We need an adjustable end stop for a hand-pushed carriage on a benchtop scanning rig.

It sits on an aluminium base over an 8 mm T-slot (DIN 650) and is held by one M6 T-nut, whose neck is 13 mm long and rises to 4 mm below the base's face. It carries a bought rubber buffer, 15 mm in diameter and 15 mm long, with an M4 x 8 stud, facing along the slot. The carriage's striker covers 2 to 26 mm above the base.

Measured from the slot's centreline, the guide block passes 10 mm to one side and a cable chain lies 15 mm to the other. On the chain's side a sensor distributor also stands on the base, 10 mm from the centreline, and the stop must slide past it. The carriage plate passes 26 mm above the base.

A hand may push the carriage against it with 150 N. The user moves it along the slot with a hex key. Dry workshop; 10 a year.

The stop has to stay square in its slot, hold 150 N and fit under the passing plate. I mill it from 6061-T6 as a block 40 x 16 x 24 mm. That leaves 2 mm under the plate and 2 mm beside the guide block and the distributor.

A tongue 7.88 mm wide and 5.5 mm deep keeps it in line with the slot. It is interrupted for 13.2 mm in the middle, because the T-nut's neck stands there. One M6 screw through the centre draws the block down. At 5 kN of preload and a friction of 0.15 it holds 750 N, five times the push. The head sinks into a 7 mm counterbore, so nothing stands up toward the plate.

The buffer's M4 thread is in the end face, 9 mm above the base. So low, the push hardly tips the block, and the 15 mm buffer still clears the base by 1.5 mm.

The model, in FreeCAD:

```python
"""Rail stop. Its tongue runs in the T-slot, and a screw draws it down on a T-nut; it lies below the carriage plate."""

import FreeCAD as App
import Part
from FreeCAD import Vector

PITCH = {3: 0.5, 4: 0.7, 5: 0.8, 6: 1.0, 8: 1.25, 10: 1.5}
CLEAR = {3: 3.4, 4: 4.5, 5: 5.5, 6: 6.6, 8: 9.0}
COUNTERBORE = {4: (7.5, 4.5), 5: (9.5, 5.5), 6: (11.0, 7.0), 8: (15.0, 9.0)}
RAIL_STOP_L, RAIL_STOP_W, RAIL_STOP_H = 40, 16, 24
RAIL_BUFFER, RAIL_BUFFER_Z = (15, 15, 4, 8), 9  # diameter, height, thread and its length of a domed rubber buffer
TONGUE_W, TONGUE_H, TONGUE_GAP = 7.88, 5.5, 13.2  # tongue
X = Vector(1, 0, 0)
Z = Vector(0, 0, 1)


def on(x, y, z, way=Z):
    """A place on a face whose normal is way: holes and screws go in against it."""
    return Vector(x, y, z), way


def bore(shape, places, d, depth):
    for point, way in places:
        shape = shape.cut(Part.makeCylinder(d / 2, depth, point, way * -1))
    return shape


def tapped(shape, places, m, depth):
    """A blind thread, with three pitches of core hole beyond it."""
    shape = bore(shape, places, m, depth)
    return bore(shape, places, round(m - PITCH[m], 1), depth + 3 * PITCH[m])


def counterbored(shape, places, m, depth):
    shape = bore(shape, places, CLEAR[m], depth)
    return bore(shape, places, *COUNTERBORE[m])


RAIL_BUFFER_PLACE = on(-RAIL_STOP_L / 2, 0, RAIL_BUFFER_Z, X * -1)

stop = Part.makeBox(RAIL_STOP_L, RAIL_STOP_W, RAIL_STOP_H, Vector(-RAIL_STOP_L / 2, -RAIL_STOP_W / 2, 0))
tongue = Part.makeBox(RAIL_STOP_L, TONGUE_W, TONGUE_H, Vector(-RAIL_STOP_L / 2, -TONGUE_W / 2, -TONGUE_H))
gap = Part.makeBox(TONGUE_GAP, TONGUE_W, TONGUE_H, Vector(-TONGUE_GAP / 2, -TONGUE_W / 2, -TONGUE_H))
stop = stop.fuse(tongue.cut(gap)).removeSplitter()
stop = counterbored(stop, [on(0, 0, RAIL_STOP_H)], 6, RAIL_STOP_H)
stop = tapped(stop, [RAIL_BUFFER_PLACE], RAIL_BUFFER[2], RAIL_BUFFER[3] + 2)

result = stop
Part.show(result)
```
